We need the replaceable soft seat of a DN80 butterfly valve, which also seals against both pipe flanges. Measure from the point where pipe axis and stem axis cross.

The iron body offers a rib 33 mm wide and Ø93 inside, with a Ø116 recess on each side of it. The pipe faces close to 46 mm apart, with raised faces out to Ø138. The disc's rim is part of an 81.3 mm sphere, and its hub ends are flat, 39.6 mm from the centre. The stem passes through at Ø14 on one side and Ø12 on the other, turning 90°.

It sees 10 bar of oil, fuel or air at 5 to 150 °C, or water to 80 °C. Fitters must be able to change it by hand. 6,000 a year.

FKM stands both the oil and 150 °C; NBR fails on heat and EPDM swells in oil. A U-section wraps the rib, so the liner needs no glue and folds in and out.

Each seal gets its own squeeze. An 80 mm bore gives 0.65 mm on the disc's rim, 10% of the 6.5 mm thickness. Flats 38.8 mm from the centre give 0.8 mm on the hub ends. The stem holes are 0.4 mm under the stem. At 49 mm wide, the liner has 1.5 mm to spare on each 8 mm lip, which the flanges press flat. The lips end at Ø113, so the rubber has 1.5 mm of room to spread in its recess.

It is compression moulded: two plugs form the bore and faces, and side cores form the outer channel and carry the pins for the stem holes.

The model, in CadQuery:

```python
"""Liner. About z; the stem passes along y."""

import cadquery as cq

SEAT_D = 93
RIB_W = 33
BORE_D, LINER_W, LIP_D, MOUTH_D = 80, 49, 113, 91
HUB_END_D = 26
HUB_Z = 39.6
HUB_SQUEEZE, STEM_SQUEEZE = 0.8, 0.4
JOURNAL_D = 14
TIP_D = 12


def outline(points):
    """A closed face through (u, v) or (u, v, corner radius)."""
    corners = [p[:2] for p in points]
    sketch = cq.Sketch().polygon([*corners, corners[0]])
    for u, v, radius in (p for p in points if len(p) == 3):
        sketch = sketch.vertices(cq.selectors.NearestToPointSelector((u, v, 0))).fillet(radius).reset()
    return sketch


def turned(points):
    """The (r, z) outline revolved about z."""
    return cq.Workplane("XZ").placeSketch(outline(points)).revolve(360, (0, 0, 0), (0, 1, 0))


bore, mouth, face, rib, flat = BORE_D / 2, MOUTH_D / 2, LINER_W / 2, RIB_W / 2, HUB_Z - HUB_SQUEEZE
side = [(SEAT_D / 2, rib - 1), (SEAT_D / 2 + 1, rib), (LIP_D / 2, rib), (LIP_D / 2, face, 3), (mouth + 2, face, 2), (mouth + 1.5, face - 2.2), (mouth - 0.5, face - 2.2, 1.5), (bore, 7, 20)]

# flats for the disc's hub
seats = (
    cq.Workplane("XY")
    .polyline([(0, flat), (HUB_END_D / 2 + 0.5, flat), (HUB_END_D / 2 + 6, flat + 5.5), (0, flat + 5.5)])
    .close()
    .revolve(360, (0, 0, 0), (0, 1, 0))
    .mirror("XZ", union=True)
    .intersect(cq.Workplane("XY").circle(SEAT_D / 2 - 1).extrude(RIB_W / 2 + 4, both=True))
)

liner = (
    turned([*side, *[(p[0], -p[1], *p[2:]) for p in reversed(side)]])
    .union(seats)
    .cut(cq.Workplane("XZ").circle((JOURNAL_D - STEM_SQUEEZE) / 2).extrude(-SEAT_D))
    .cut(cq.Workplane("XZ").circle((TIP_D - STEM_SQUEEZE) / 2).extrude(SEAT_D))
)

result = liner
```
